This link joins a robot's shoulder to its elbow, two parallel axes 345 mm apart. Measure sideways from mid-width, with left positive, and forward and up from the shoulder axis.

Between its sides turn two barrels, each 124 mm long: 136 mm in diameter at the shoulder, 118 mm at the elbow. The elbow's rear cover swings between the sides too, on a radius of 117 mm about the elbow axis, and passes below that axis. Sealing rings of 126 and 110 mm bear on the inner faces at ±74 mm. Hubs enter from outside: at the shoulder, seat ±86, pilot 96, flange 117, twelve M5 on 107; at the elbow, seat ±84, pilot 89, flange 105, eight M4 on 97.

The elbow's motor, 60 mm square and 130 mm long, lies across the link 41 mm behind and 165 mm up, its mounting face at +82 mm. Cables climb the right side. Covers close both sides at ±95 mm.

Peak torques of 333 and 137 N m enter on the left. Hot jets wash the link; 300 a year.

Two cheeks and a bridge answer the layout: each barrel needs support on both sides, and the motor needs a tunnel between them. I make it as one A356 sand casting, with one core inside and two between the cheeks. It is then line bored, so that both bores of each axis agree.

The hollow bridge stands behind the axes, from about 92 to 225 mm up, clear of both barrels, and takes the motor. It flows into the cheeks with 30 mm blends, where the left cheek's torque crosses to the right.

The elbow's rear cover, which swings out to 117.1 mm, sets the height of the bridge. If the bridge ended at 230 mm, its top edge, rounded at 22 mm, would lie √(24² + 137²) − 22 = 117.1 mm from the elbow axis. Sand castings stray by more than a millimetre, so the two could strike when the elbow is raised by about 130 degrees. The bridge therefore ends at 225 mm. Its edge lies √(24² + 142²) − 22 = 122.0 mm from the axis, with 4.9 mm of air to the cover, and the motor still fits.

General walls are 6 mm. They thicken to 12 mm at the shoulder hubs and 10 mm at the elbow hubs, which gives the screws their thread. At peak each shoulder screw's share is 333 / (12 × 0.0535) = 520 N, which clamping friction carries. A dowel hole beside each left-hand pilot clocks the joint. An 8 mm web carries the motor plate, and two pads on the right take the cable clips.

CAD program (build123d, mm):

```python
"""Upper arm."""

import math
from functools import cache
from typing import NamedTuple
from build123d import *

UPPER_ARM = 345
STOCK = 2  # on cast faces that are machined
DRAFT = 1.2
LEAD_IN = 0.5
SLIP = 0.02  # off a shaft in a keyed hub or a sliding bearing ring
PITCH = {3: 0.5, 4: 0.7, 5: 0.8, 6: 1, 10: 1.5}
DOWEL_LENGTH = {3: 8, 4: 12, 5: 12}
CAP = "ISO4762"
LEFT, RIGHT = 1, -1
SIDES = (LEFT, RIGHT)


class Holes(NamedTuple):
    """Equal holes in a face whose z points out of the metal. kind: drilled, tapped or reamed; end: through, point or flat."""

    face: Plane
    spots: list
    d: float
    depth: float
    kind: str = "drilled"
    end: str = "through"


class Seat(NamedTuple):
    """A stepped bore in a face, as (diameter, depth from the face) from the mouth inward."""

    face: Plane
    steps: list


class Land(NamedTuple):
    """A machined flat: round with diameter size, or (length, width, corner radius), and free of metal for height above it."""

    face: Plane
    size: object
    height: float = 6


def polar(radius, angle):
    return radius * math.cos(math.radians(angle)), radius * math.sin(math.radians(angle))


def circle_of(diameter, count, start=0.0):
    return [polar(diameter / 2, start + 360 * k / count) for k in range(count)]


def corners_of(x, y):
    return [(x, y), (-x, y), (-x, -y), (x, -y)]


def screw_circle(screws):
    """The places of (size, circle, count) screws. In place of the count, angles that hold to both sides of x."""
    _, diameter, count = screws
    if isinstance(count, tuple):
        return [polar(diameter / 2, side * angle) for side in SIDES for angle in count]
    return circle_of(diameter, count, 180 / count)


def dowel_hole(face, screws, depth=0, angle=180):
    """The hole on a bolt circle for the dowel that clocks the joint: through depth, or else blind for half of the dowel."""
    d = min(screws[0], max(DOWEL_LENGTH))
    return Holes(face, [polar(screws[1] / 2, angle)], d, depth or DOWEL_LENGTH[d] / 2 + 0.5, "reamed", "through" if depth else "flat")


def flank(y, way, x=0, z=0):
    """The plane at y that looks to the left (1) or right (-1)."""
    return Plane((x, y, z), x_dir=(1, 0, 0), z_dir=(0, way, 0))


class Shaft(NamedTuple):
    """A keyed shaft end to DIN 6885, with the pulley and the end screw that go on it."""

    d: float
    length: float
    key: float
    key_depth: float
    hub_depth: float
    key_length: float
    screw: int
    screw_length: float
    washer: tuple
    pitch: float  # of the HTD belt
    belt_width: float
    side_play: float  # of the belt between the flanges
    hub: tuple  # diameter, length
    recess: float
    cap: float


LARGE = Shaft(14, 12, 5, 3, 2.3, 10, 5, 10, (18, 1.5), 5, 9, 1, (26, 5), 20, 36)


class Servo(NamedTuple):
    name: str
    square: float  # or diameter
    circle: float
    screw: int
    flange: float
    pilot: tuple
    lengths: tuple  # stator, brake, encoder
    shoulder: float
    shaft: Shaft
    grams: tuple  # stator, rotor, brake, encoder
    rear: bool = False  # both connectors stand on the encoder's end


SERVO_600 = Servo("AC servo motor 200 V 600 W 1.91 N m 4.2 A 7000 rpm with 24 V brake and absolute encoder", 60, 70, 5, 7, (50, 3), (72, 28, 18), 5, LARGE, (1120, 490, 480, 110), True)
PLUG = (12, 14, 7)  # the keyed connectors on a servo: across, along, high
CENTRES = {"S": 55, "U": 185, "R": 53.8, "B": 122.9, "T": 173.2}  # for belts 275, 470, 198, 318 and 414 long
BEARINGS = {
    "688": (8, 16, 5), "698": (8, 19, 6), "608": (8, 22, 7), "6901": (12, 24, 6), "6002": (15, 32, 9),
    "6805": (25, 37, 7), "6808": (40, 52, 7), "6812": (60, 78, 10), "6818": (90, 115, 13),
}


def slip_seat(name):
    """The bore in a reducer's output, which no anvil can back: the outer ring slides in, and is set with retaining compound."""
    return BEARINGS[name][1] + SLIP


class Cup(NamedTuple):
    """A cup type strain wave unit. z = 0 is its input face."""

    name: str
    foot: tuple  # diameter and length of the housing's first step
    body: tuple  # diameter, end of the bolted part, diameter beyond it
    length: float
    cup: float
    output: tuple  # diameter, thickness, centre hole
    hub: float  # where the wave generator's hub begins
    pilots: tuple  # at the input, at the output; negative for a recess
    body_screws: tuple
    output_screws: tuple
    shaft: Shaft
    grams: tuple


U_UNIT = Cup("oil-filled strain wave reducer size 25, 80:1, with crossed roller bearing and seals", (89, 5), (85, 48, 85), 49, 62, (64, 12, slip_seat("6901")), 9, (-40, 30), (4, 75, 8), (6, 42, 8), LARGE, (1000, 290, 190))


class Fork(NamedTuple):
    """A barrel between two cheeks. All places are distances from the middle."""

    end: float  # of the barrel
    ring_face: float
    cheek: float
    pad: float  # the hubs' seat in the cheek
    top: float  # of the hubs' flanges
    ring: float  # diameter of the running ring
    seal: tuple  # diameters at foot, root and lip, and the foot's depth
    nose: float  # of the hubs, or of the reducer that passes the ring
    bore: float  # in the cheek
    flange: float
    screws: tuple
    bearing: str
    passage: float  # through the support hub


L_FORK = Fork(62, 71, 74, 86, 91, 126, (118, 119, 123, 4), 92, 96, 117, (5, 107, 12), "6818", 85)
U_FORK = Fork(62, 71, 74, 84, 88, 110, (100, 102, 107, 4), U_UNIT.body[0], U_UNIT.foot[0], 105, (4, 97, 8), "6812", 52)
HOUSING_BOSS = 15


class Fixing(NamedTuple):
    """Cover screws of one kind. spots: (x, y, direction of the nearest wall) in the cover's outline."""

    link: str
    spots: list
    standard: str
    size: int
    length: float
    seat: float  # of the heads, over the rim


def inside_of(circle, angle, inset):
    """A spot that lies inset inside a circle of an outline."""
    x, y, r = circle
    u, v = polar(r - inset, angle)
    return x + u, y + v, angle


def fixing_spots(*fixings, hand=1):
    return [(x, hand * y) for fixing in fixings for x, y, _ in fixing.spots]


ZERO_MARK = (2.6, 15)  # width, length
CHEEK = [(0, 0, 65), (111, 135, -100), (181, 200, -170), (0, UPPER_ARM, 57), (175, 228, 256), (216, 97, 300)]
BRIDGE = [(-24, 203, 22), (-56, 186, 24), (-58, 114, 22), (-36, 108, 14), (-62, 152, 60)]  # the first stays 4.9 clear of the elbow's rear cover
CHEEK_INSIDE, ARM_RIM, ARM_HALF_WIDTH, ARM_WALL = 75, 95, 117, 6
BRIDGE_BLEND, CHEEK_EDGE = 30, 8
SHOULDER_INSET, TOP_INSET = CHEEK[0][2] - L_FORK.screws[1] / 2, CHEEK[3][2] - U_FORK.screws[1] / 2
ARM_RIM_FIXING = Fixing("arm", [inside_of(CHEEK[k], angle, SHOULDER_INSET) for k, angle in ((1, 15), (2, 336), (4, 178), (5, 181))], CAP, 4, 16, 6)
ARM_HUB_FIXINGS = {  # they pass between a hub's screws, into the cheek
    "L": Fixing("arm", [inside_of(CHEEK[0], angle, SHOULDER_INSET) for angle in (210, 330)], CAP, 4, 25, 6),
    "U": Fixing("arm", [inside_of(CHEEK[3], angle, TOP_INSET) for angle in (45, 135)], CAP, 4, 25, 6),
}
U_MARK_ANGLE = -6  # of the zero mark at the elbow, and of its mate on the elbow's barrel
U_MOTOR_X, U_MOTOR_FACE, U_WEB = -41, 82, 8
U_MOTOR_Z = UPPER_ARM - math.sqrt(CENTRES["U"] ** 2 - U_MOTOR_X**2)
U_PLATE, U_PLATE_SLOTS = (66, 100, 5), corners_of(17, 42)
CLIPS = [(-68, 110), (-68, 219)]
CLIP_FACE = 82
ARM_FORKS = ((L_FORK, 0), (U_FORK, UPPER_ARM))


def cheek_features(fork, side, x=0, z=0):
    """The hub's pocket and bore, its tapped holes, and the face that the running ring lies on."""
    pad = flank(side * fork.pad, side, x, z)
    depth = fork.pad - fork.cheek
    return (
        Land(pad, fork.flange + (3 if fork is L_FORK else 1), 16),
        Seat(pad, [(fork.bore, depth)]),
        Holes(pad, screw_circle(fork.screws), fork.screws[0], depth, "tapped"),
        Land(flank(side * fork.cheek, -side, x, z), fork.ring + 1, 8),
    )


ARM_RIM_LANDS = {side: Land(flank(side * ARM_RIM, side, -10, UPPER_ARM / 2), (180, 500, 10)) for side in SIDES}
ARM_HUBS = {side: [cheek_features(fork, side, 0, z) for fork, z in ARM_FORKS] for side in SIDES}
ARM_DOWELS = [dowel_hole(threads.face, fork.screws, threads.depth) for (fork, _), (_, _, threads, _) in zip(ARM_FORKS, ARM_HUBS[LEFT])]
ARM_COVER_THREADS = {
    side: [
        Holes(flank(side * ARM_RIM, side), fixing_spots(ARM_RIM_FIXING, hand=-side), 4, 11, "tapped", "point"),
        *(Holes(flank(side * fork.pad, side), fixing_spots(fixing, hand=-side), 4, fork.pad - fork.cheek, "tapped") for (fork, _), fixing in zip(ARM_FORKS, ARM_HUB_FIXINGS.values())),
    ]
    for side in SIDES
}
ARM_MOTOR_LAND = Land(flank(U_MOTOR_FACE, LEFT, U_MOTOR_X, U_MOTOR_Z), (U_PLATE[0] + 4, U_PLATE[1] + 6, 7), ARM_RIM - U_MOTOR_FACE)
ARM_MOTOR_HOLES = Holes(ARM_MOTOR_LAND.face, U_PLATE_SLOTS, 5, U_WEB, "tapped")
ARM_CLIP_HOLES = Holes(flank(-CLIP_FACE, RIGHT), CLIPS, 4, 8, "tapped", "point")
ARM_CLIP_LANDS = [Land(flank(-CLIP_FACE, RIGHT, x + 4, z), (20, 20, 6)) for x, z in CLIPS]


def tangents(circles):
    """The straight runs between circles (x, y, radius) that follow each other anticlockwise."""
    runs = []
    for (x0, y0, r0), (x1, y1, r1) in zip(circles, circles[1:] + circles[:1]):
        a = math.atan2(y1 - y0, x1 - x0) - math.acos((r0 - r1) / math.hypot(x1 - x0, y1 - y0))
        runs.append(((x0 + r0 * math.cos(a), y0 + r0 * math.sin(a)), (x1 + r1 * math.cos(a), y1 + r1 * math.sin(a))))
    return runs


def outline(circles, plane=Plane.XY, inset=0.0):
    """The sketch that wraps those circles."""
    runs = tangents([(x, y, r - inset) for x, y, r in circles])
    with BuildSketch(plane) as sketch:
        with BuildLine():
            for (a, b), (c, _) in zip(runs, runs[1:] + runs[:1]):
                Line(a, b)
                TangentArc(b, c, tangent=Vector(b) - Vector(a))
        make_face()
    return sketch.sketch


def side_view(y):
    """The plane at y in which a link's (x, z) are drawn; it looks to the right."""
    return flank(y, RIGHT)


def turn(profile, plane=Plane.XY, mode=Mode.ADD):
    """Revolves a profile of (radius, height) about the plane's z."""
    with BuildSketch(Plane(plane.origin, x_dir=plane.x_dir, z_dir=-plane.y_dir)) as sketch:
        Polygon(*profile, align=None)
    revolve(sketch.sketch, Axis(plane.origin, plane.z_dir), mode=mode)


def rod(d, z0, z1, plane=Plane.XY, spots=((0, 0),), mode=Mode.ADD):
    """Cylinders from z0 to z1 above the plane."""
    with BuildSketch(plane.offset(z0)) as sketch:
        with Locations(*spots):
            Circle(d / 2)
    extrude(sketch.sketch, z1 - z0, dir=plane.z_dir, mode=mode)


def slab(size, z0, z1, plane=Plane.XY, spots=((0, 0),), mode=Mode.ADD):
    """Rounded blocks (length, width, corner radius) from z0 to z1 above the plane."""
    with BuildSketch(plane.offset(z0)) as sketch:
        with Locations(*spots):
            RectangleRounded(*size)
    extrude(sketch.sketch, z1 - z0, dir=plane.z_dir, mode=mode)


def creases(part, where):
    """The sharp edges whose middles pass the test where."""
    faces = {}
    for face in part.faces():
        for edge in face.edges():
            faces.setdefault(edge, []).append(face)
    return [edge for edge, pair in faces.items() if len(pair) == 2 and where(edge @ 0.5) and pair[0].normal_at(edge @ 0.5).get_angle(pair[1].normal_at(edge @ 0.5)) > 8]


def drilled_depth(holes):
    """How far the full drill goes in a blind hole: past the thread or the reamer."""
    if holes.kind == "tapped":
        return holes.depth + 2 * PITCH[holes.d]
    return holes.depth + (0.6 if holes.kind == "reamed" else 0)


def drill_size(holes):
    return round(holes.d - {"tapped": PITCH.get(holes.d, 0), "reamed": 0.2, "drilled": 0}[holes.kind], 2)


def hole_profile(holes):
    r, core, depth = holes.d / 2, drill_size(holes) / 2, drilled_depth(holes)
    if holes.end == "through":
        return [(0, -holes.depth), (r, -holes.depth), (r, 0), (0, 0)]
    tip = depth + (core * math.tan(math.radians(20)) if holes.end == "point" else 0)
    return [(0, -tip), (core, -depth)] + [(core, -holes.depth), (r, -holes.depth)] * (core < r) + [(r, 0), (0, 0)]


def seat_profile(seat):
    profile, top = [(0, 0)], 0
    for d, depth in seat.steps:
        profile += [(d / 2 + LEAD_IN, -top), (d / 2, -top - LEAD_IN), (d / 2, -depth)]
        top = depth
    return (profile + [(0, -top)])[::-1]


@cache
def cutter(profile):
    with BuildPart() as tool:
        turn(profile)
    return tool.part


def machine(*features):
    """Cuts lands, seats and holes into the part that is being built."""
    for feature in features:
        if isinstance(feature, Land):
            (slab if isinstance(feature.size, tuple) else rod)(feature.size, 0, feature.height, feature.face, mode=Mode.SUBTRACT)
        elif isinstance(feature, Seat):
            turn(seat_profile(feature), feature.face, Mode.SUBTRACT)
        else:
            tool = cutter(tuple(hole_profile(feature)))
            with Locations(*places(feature)):
                add(tool, mode=Mode.SUBTRACT)


def places(holes, lift=0.0):
    """Where a screw stands in each of the holes, lift above their face."""
    return [holes.face.location * Pos(*spot, lift) for spot in holes.spots]


def zero_mark(x, y, z):
    """A small ridge along y on a barrel or cheek, for setting the axis to zero."""
    r, length = ZERO_MARK[0] / 2, ZERO_MARK[1]
    turn([(0, 0), (0.5, 0), (r, 2), (r - 0.3, length - 1), (0.5, length), (0, length)], flank(y, LEFT, x, z))


def plug_window(square, plane):
    """The opening that a servo and its connectors pass through, 10 either side of the plane."""
    slab((square + 6, square + 6, 6), -10, 10, plane)
    slab((square + 2 * PLUG[2] + 5, PLUG[0] + 5, 4), -10, 10, plane)


def arm_half(inset):
    """The left cheek, flowing into its half of the bridge."""
    inside = CHEEK_INSIDE + inset
    with BuildPart() as half:
        slab((300, 540, 1), inside, ARM_RIM + STOCK, flank(0, LEFT, 0, UPPER_ARM / 2))
        extrude(outline(BRIDGE, side_view(ARM_RIM), inset), ARM_RIM)
        fillet(creases(half.part, lambda p: abs(p.Y - inside) < 0.1 and abs(p.X) < 100 and 0 < p.Z < UPPER_ARM), BRIDGE_BLEND + inset)
        extrude(outline(CHEEK, side_view(ARM_RIM + STOCK), inset), ARM_RIM + 10, taper=0 if inset else -DRAFT, mode=Mode.INTERSECT)
        fillet(creases(half.part, lambda p: 5 < p.Y < ARM_RIM - 5), max(CHEEK_EDGE - inset, 3))
    return half.part


@cache
def arm_skin():
    with BuildPart() as skin:
        add(arm_half(0))
        for fork, z in ARM_FORKS:
            rod(fork.ring, fork.cheek - STOCK, fork.pad, flank(0, LEFT, 0, z))
        mirror(about=Plane.XZ)
        for circle, angle in ((CHEEK[0], 0), (CHEEK[3], U_MARK_ANGLE)):
            x, z, _ = inside_of(circle, angle, 0.6)
            zero_mark(x, ARM_RIM - 16, z)
    return skin.part


@cache
def arm_room():
    left, motor = flank(0, LEFT), Plane((U_MOTOR_X, U_MOTOR_FACE - 4, U_MOTOR_Z), x_dir=(0, 0, 1), z_dir=(0, 1, 0))
    with BuildPart() as room:
        add(arm_half(ARM_WALL))
        rod(HOUSING_BOSS, CHEEK_INSIDE - 8, ARM_HALF_WIDTH, left, fixing_spots(ARM_RIM_FIXING, hand=-LEFT), Mode.SUBTRACT)
        for fork, z in ARM_FORKS:
            rod(fork.flange + 10, fork.cheek, fork.pad + STOCK, flank(0, LEFT, 0, z), mode=Mode.SUBTRACT)
            rod(fork.bore - 2 * STOCK, fork.cheek - STOCK, ARM_RIM, flank(0, LEFT, 0, z))
        mirror(about=Plane.XZ)
        slab((120, 164, 1), U_MOTOR_FACE - U_WEB, U_MOTOR_FACE + STOCK, flank(0, LEFT, U_MOTOR_X, U_MOTOR_Z), mode=Mode.SUBTRACT)
        plug_window(SERVO_600.square - 1, motor)
        slab((24, 16, 7), CLIP_FACE - 14, CLIP_FACE + STOCK, flank(0, RIGHT), [(x - 3, z) for x, z in CLIPS], Mode.SUBTRACT)
    return room.part


@cache
def make_upper_arm():
    with BuildPart() as arm:
        add(arm_skin())
        add(arm_room(), mode=Mode.SUBTRACT)
        for side in SIDES:
            machine(ARM_RIM_LANDS[side], *ARM_HUBS[side][0], *ARM_HUBS[side][1], *ARM_COVER_THREADS[side])
        machine(*ARM_DOWELS, ARM_MOTOR_LAND, ARM_MOTOR_HOLES, *ARM_CLIP_LANDS, ARM_CLIP_HOLES)
    return arm.part


result = make_upper_arm()
```
